- First gear of the drive that moves a submarine's ballast piston.
- Meshes with a brass wheel: module 1, 54 teeth, 20° pressure angle, 8 mm wide.
- Sits on a gear motor's shaft, 36 mm from the wheel's axis. The shaft is 6 mm in diameter, with a flat 0.8 deep.
- Along the shaft, measured from the tank's end face: a bracket plate up to 3 mm, the wheel's teeth from 5 to 13 mm, the motor's plate from 23 mm. The shaft's tip is at 5 mm.
- Torque 0.45 N m at up to 190 rpm, both ways, for a minute at a time.
- Dry, lightly greased. Four a year.

The distance settles the tooth count: (54 + N)/2 = 36 gives 18 teeth and a ratio of 3:1. Eighteen is also just enough to hob at 20° without undercut.

Tooth load is 450/9 = 50 N. Over the wheel's 8 mm that bends the tooth with 50/(8 x 1 x 0.3) = 21 MPa, so strength leaves the material free. I choose stainless 303: it turns and hobs easily, doesn't rust, and runs well against brass.

The toothed part is 20 mm in diameter and 9 wide. It stands from 4.5 to 13.5 mm, so with 0.5 mm to spare on each side it covers the wheel even if it is set slightly off. A hub of 14 mm, 7 long, carries an M3 set screw onto the shaft's flat, clear of the teeth. It ends at 20.5 mm, 2.5 short of the motor's plate.

The model, in FreeCAD:

```python
"""Pinion. Z runs from its toothed end toward the motor; z = 0 stands 4.5 mm from the tank's end face."""

import math
import FreeCAD as App
import Part
from FreeCAD import Vector

MODULE = 1
PINION_TEETH = 18
BACKLASH = 0.08
PINION_T = 9
PINION_HUB = 7


def polar(r, angle, z=0):
    return Vector(r * math.cos(math.radians(angle)), r * math.sin(math.radians(angle)), z)


def turned(outside, bore):
    """The blank of a turned piece, about Z."""
    points = [Vector(0, d / 2, z) for d, z in outside + bore[::-1]]
    profile = Part.Face(Part.makePolygon(points + points[:1]))
    return profile.revolve(Vector(0, 0, 0), Vector(0, 0, 1), 360)


def gear_outline(teeth):
    """Involute teeth of 20 degrees, one of them on +X."""
    pitch_r = MODULE * teeth / 2
    base_r = pitch_r * math.cos(math.radians(20))
    root_r = pitch_r - 1.25 * MODULE
    tip_r = pitch_r + MODULE + 0.05

    def involute(r):
        a = math.acos(min(base_r / r, 1))
        return math.tan(a) - a

    def half(r):
        return math.degrees((math.pi * MODULE / 2 - BACKLASH) / 2 / pitch_r + involute(pitch_r) - involute(r))

    start = max(base_r, root_r)
    middle = (start + tip_r) / 2
    edges = []
    for k in range(teeth):
        a = 360 * k / teeth
        low, high = a - half(start), a + half(start)
        tip_low, tip_high = polar(tip_r, a - half(tip_r)), polar(tip_r, a + half(tip_r))
        if start > root_r:
            edges.append(Part.makeLine(polar(root_r, low), polar(start, low)))
        edges.append(Part.Arc(polar(start, low), polar(middle, a - half(middle)), tip_low).toShape())
        edges.append(Part.makeLine(tip_low, tip_high))
        edges.append(Part.Arc(tip_high, polar(middle, a + half(middle)), polar(start, high)).toShape())
        if start > root_r:
            edges.append(Part.makeLine(polar(start, high), polar(root_r, high)))
        edges.append(Part.makeLine(polar(root_r, high), polar(root_r, low + 360 / teeth)))
    return Part.Face(Part.Wire(edges))


def gear(blank, teeth, z0, z1):
    outline = gear_outline(teeth)
    outline.translate(Vector(0, 0, z0))
    toothed = outline.extrude(Vector(0, 0, z1 - z0))
    gaps = Part.makeCylinder(MODULE * teeth, z1 - z0, Vector(0, 0, z0)).cut(toothed)
    return blank.cut(gaps)


edge = 0.3
tip_d = MODULE * (PINION_TEETH + 2)
top = PINION_T + PINION_HUB

# Profiles as (diameter, z)
outside = [
    (tip_d - 2 * edge, 0),
    (tip_d, edge),
    (tip_d, PINION_T - edge),
    (tip_d - 2 * edge, PINION_T),
    (14, PINION_T),
    (14, top - edge),
    (14 - 2 * edge, top),
]
bore = [(6 + 2 * edge, 0), (6, edge), (6, top - edge), (6 + 2 * edge, top)]

PINION = turned(outside, bore)
PINION_THREAD = Part.makeCylinder(3 / 2, 6 + 1, Vector(7 + 1, 0, PINION_T + PINION_HUB / 2), Vector(-1, 0, 0))

result = gear(PINION, PINION_TEETH, 0, PINION_T).cut(PINION_THREAD).removeSplitter()
Part.show(result)
```
